When a drone's arm slides into its socket, its electrical plug must arrive centred, and a sprung latch pin must be pushed out of the way. One piece at the tip of the arm's tubular spigot does both. Origin at the socket's mouth, x outward.
- Spigot: ends at x −75; 42 mm bore, 44.93 mm outside. A 3.1 mm slot runs from the end to x −64.5.
- Socket: 45 mm bore, ends at x −84. A 3 mm key pin at x −70.5 reaches in sideways to radius 20 and enters the slot.
- Latch pin: at x −9.5, sprung inward to radius 19.4.
- Plug: body 26 × 12 mm with 3 mm corners, 14 mm long behind x −70. Its 2 mm flange seats at x −68, with 2.9 mm tapping screws at z ±12. Its shroud, 29.4 × 15.4 mm, reaches forward to x −79.5.
- Insulating; 600 a year; repeated use by hand.

Plug seat, cone and key guide all open toward the socket, so a plain two-part mould drawn along x could form the piece without side cores. At 600 a year, printing it in PA12 powder saves the cost of that mould. The nylon also insulates.

The cone starts at radius 18.9, inside the latch pin's tip at 19.4, and widens over 7 mm to 22.2. The pin therefore rides up a slope of about 25° instead of meeting an edge. The cone's shoulder stops on the end of the spigot, so insertion forces do not load the bond. Behind it a 41.6 mm skirt leaves 0.2 mm all round for epoxy.

A 2 mm web at x −68 carries the plug's flange. Two 6.5 mm bosses with 2.3 mm pilots reach 8.5 mm back from the flange's seat and give the tapping screws their grip. The 36 mm bore in front clears the shroud.

A funnel in the cone narrows from 6 to 3.4 mm and leads the key into the slot. A 3 mm rib fills the slot beyond the key and sets the carrier's angle in the spigot.

The part in CadQuery (millimetres):

```python
"""Plug carrier. The arm's nose cone. Its shoulder stops on the spigot's end, and its rib lies in the key's slot."""

import cadquery as cq

BOND = 0.2  # epoxy bond line
SPIGOT_D, SPIGOT_PLAY, SPIGOT_L, SPIGOT_BORE = 45, 0.07, 75, 42  # 45 H8/f7 once anodised
NOSE_L, NOSE_R, NOSE_BORE = 7, 18.9, 36  # a cone in front of the spigot, which presses the latch pin down
KEY_X = -70.5
KEY_D = 3
KEY_SLOT_W = 3.1
KEY_TIP_R = 20
MATING_X = -70
PLUG_W = 26
PLUG_H = 12
PLUG_L = 14
EAR_PITCH = 24
EAR_T = 2
EAR_PILOT = 2.3
PLUG_WEB_T = 2


def both_sides(corners):
    return [*corners, *[(x, -y) for x, y in reversed(corners)]]


SPIGOT_R = (SPIGOT_D - SPIGOT_PLAY) / 2
PLUG_SEAT, NOSE_X = MATING_X + EAR_T, -SPIGOT_L - NOSE_L
SKIRT_END = PLUG_SEAT + PLUG_WEB_T


def lying_section(corners):
    return cq.Workplane("XY").polyline([(x, radius) for radius, x in corners]).close()


def connector(grow=0.0):
    return (
        cq.Workplane("YZ", origin=(PLUG_SEAT, 0, 0))
        .rect(PLUG_W + 2 * grow, PLUG_H + 2 * grow)
        .extrude(PLUG_L)
        .edges("|X")
        .fillet(3 + grow)
    )


def at_ears(diameter):
    return cq.Workplane("YZ", origin=(PLUG_SEAT, 0, 0)).rarray(1, EAR_PITCH, 1, 2).circle(diameter / 2)


skirt, cone, rib_x, half = SPIGOT_BORE / 2 - BOND, SPIGOT_R - 0.25, KEY_X + KEY_D / 2 + 0.5, KEY_SLOT_W / 2 + 0.15
key_plane = cq.Workplane("XZ").workplane(offset=0.3 - KEY_TIP_R)

body = lying_section([(0, PLUG_SEAT), (NOSE_BORE / 2, PLUG_SEAT), (NOSE_BORE / 2, NOSE_X), (NOSE_R, NOSE_X), (cone, -SPIGOT_L), (skirt, -SPIGOT_L),
                      (skirt, SKIRT_END - 0.5), (skirt - 0.5, SKIRT_END), (0, SKIRT_END)]).revolve(360, (0, 0, 0), (1, 0, 0))
rib = key_plane.polyline(both_sides([(rib_x, KEY_D / 2), (SKIRT_END, KEY_D / 2)])).close().extrude(KEY_TIP_R - cone)
# funnel for the key
funnel = key_plane.polyline(both_sides([(NOSE_X, 4), (NOSE_X + 5, half), (rib_x, half)])).close().extrude(-5)

result = (
    body.union(rib)
    .cut(funnel)
    .union(at_ears(6.5).extrude(8.5))
    .cut(at_ears(EAR_PILOT).extrude(PLUG_L))
    .cut(connector(0.2))
)
```
